Each end of a motor's stator stack needs a cover that insulates the coils from the steel and dams the potting resin. 1,000 are needed a year. Datum: the stack's end face and axis, with a tooth at 0°.

- Stack: bore 31 mm; twelve teeth 3.6 mm wide, with slot floors flat at 25.8 from the axis. The teeth end in shoes, whose backs are flat at 16.6 from the axis; between the shoes, slot mouths 2 mm wide let the winding needle in.
- Slot liners stand 1.2 mm out of the stack and can locate the cover.
- Coil heads rise to 5.0 mm, resin to 5.2. The wires must not reach the 30 mm rotor.
- The cover must pass a 56 mm bore.
- At one end it carries a 54 mm circuit board, 1.6 thick, with its underside at 6.5. The board's edge has notches of 1 mm radius, centred 26.9 from the axis at 30°, 180° and 300°.
- At the other end a 47 mm flange comes within 6 mm of the stack.
- Up to 120 °C.

The cover has to insulate, hold liquid resin and stay stiff at 120 °C, with thin features repeated twelve times. Moulding in PA6-GF30 gives all of that in one shot, and 1,000 a year from one cavity can carry the tool.

- A 1.2 mm floor repeats the slots and bore of the stack, so the liners' ends locate it.
- The outer wall is 6.5 mm high. It dams the resin above its 5.2 mm level and sets the board's height. Its twelve-sided inside follows the slot floors and leaves the 47 mm flange free.
- Twelve fences, 5 mm wide and 3.5 high, stand on the tooth shoes and keep wire off the rotor.
- Three 1.4 mm pegs enter the board's notches.
- The rim measures 55.8 mm at its base, about 0.1 mm clear of the 56 mm bore all round. The gate therefore sits on a flat 0.6 mm deep, where its stub can't catch.
- Walls and fences have 0.75° of draft.

The part in CadQuery (millimetres):

```python
"""End insulator. Covers an end of the stack, located by the liners; its wall holds the resin and carries the board, its fences keep the coils off the rotor."""

from math import cos, degrees, pi, radians, sin, tan
import cadquery as cq

SLOTS = 12
STATOR_ID = 31
TOOTH_W, SHOE_X, YOKE_X = 3.6, 16.6, 25.8
SLOT_MOUTH = 2  # a lane of this width stays free for the winding needle, down to the yoke
INSULATOR_T, INSULATOR_H, INSULATOR_D = 1.2, 6.5, 55.6
FENCE_W, FENCE_H, FENCE_T = 5, 3.5, 1
PEG_D, PEG_R, PEG_ANGLES = 1.4, 26.9, (30, 180, 300)
DRAFT = 0.75
GATE_X = 27.3  # a flat on the insulator's rim, so far from the axis
BOARD_T = 1.6


def polar(radius, angle):
    return radius * cos(radians(angle)), radius * sin(radians(angle))


HALF_SLOT = pi / SLOTS


def slot_corner(x, y):
    """A point beside a tooth (x along the tooth, y off its middle), seen from the middle of the slot."""
    return x * cos(HALF_SLOT) + y * sin(HALF_SLOT), x * sin(HALF_SLOT) - y * cos(HALF_SLOT)


def slot_line():
    """Corners of one slot, which lies along +X and opens into the bore."""
    shoe, mouth = slot_corner(SHOE_X, TOOTH_W / 2), SLOT_MOUTH / 2
    side = [(STATOR_ID / 2 - 1, mouth), ((SHOE_X - mouth * sin(HALF_SLOT)) / cos(HALF_SLOT), mouth), shoe, slot_corner(YOKE_X, TOOTH_W / 2)]
    return [(x, -y) for x, y in side] + [(YOKE_X / cos(HALF_SLOT), 0)] + side[::-1]


def bore_and_slots():
    opening = cq.Workplane("XY").circle(STATOR_ID / 2).extrude(INSULATOR_T)
    slot = cq.Workplane("XY").polyline(slot_line()).close().extrude(INSULATOR_T)
    for i in range(SLOTS):
        opening = opening.union(slot.rotate((0, 0, 0), (0, 0, 1), degrees(HALF_SLOT) + i * 360 / SLOTS))
    return opening


def yoke_line(flat_x):
    """Corners of the wall's inside, which has a flat across each tooth, so far from the axis."""
    return [polar(flat_x / cos(HALF_SLOT), degrees(HALF_SLOT) + i * 360 / SLOTS) for i in range(SLOTS)]


draft_in = INSULATOR_H * tan(radians(DRAFT))
insulator = cq.Workplane(obj=cq.Solid.makeCone(INSULATOR_D / 2 + draft_in, INSULATOR_D / 2, INSULATOR_H))

# the gate lies on a flat, so that its vestige passes the 56 mm bore
gate_flat = (
    cq.Workplane("XZ")
    .polyline([(GATE_X, 0), (INSULATOR_D, 0), (INSULATOR_D, INSULATOR_H), (GATE_X - draft_in, INSULATOR_H)])
    .close()
    .extrude(INSULATOR_D, both=True)
)
pocket = (
    cq.Workplane("XY", origin=(0, 0, INSULATOR_T))
    .polyline(yoke_line(YOKE_X))
    .close()
    .workplane(offset=INSULATOR_H)
    .polyline(yoke_line(YOKE_X + draft_in))
    .close()
    .loft(ruled=True)
)
fences = (
    cq.Workplane("XY", origin=(0, 0, INSULATOR_T))
    .polarArray((SHOE_X + STATOR_ID / 2) / 2, 0, 360, SLOTS)
    .rect(FENCE_T, FENCE_W)
    .extrude(FENCE_H, taper=DRAFT)
)
pegs = (
    cq.Workplane("XY", origin=(0, 0, INSULATOR_H))
    .pushPoints([polar(PEG_R, a) for a in PEG_ANGLES])
    .circle(PEG_D / 2)
    .extrude(BOARD_T)
)

result = insulator.cut(gate_flat).cut(pocket).cut(bore_and_slots()).union(fences).union(pegs)
```
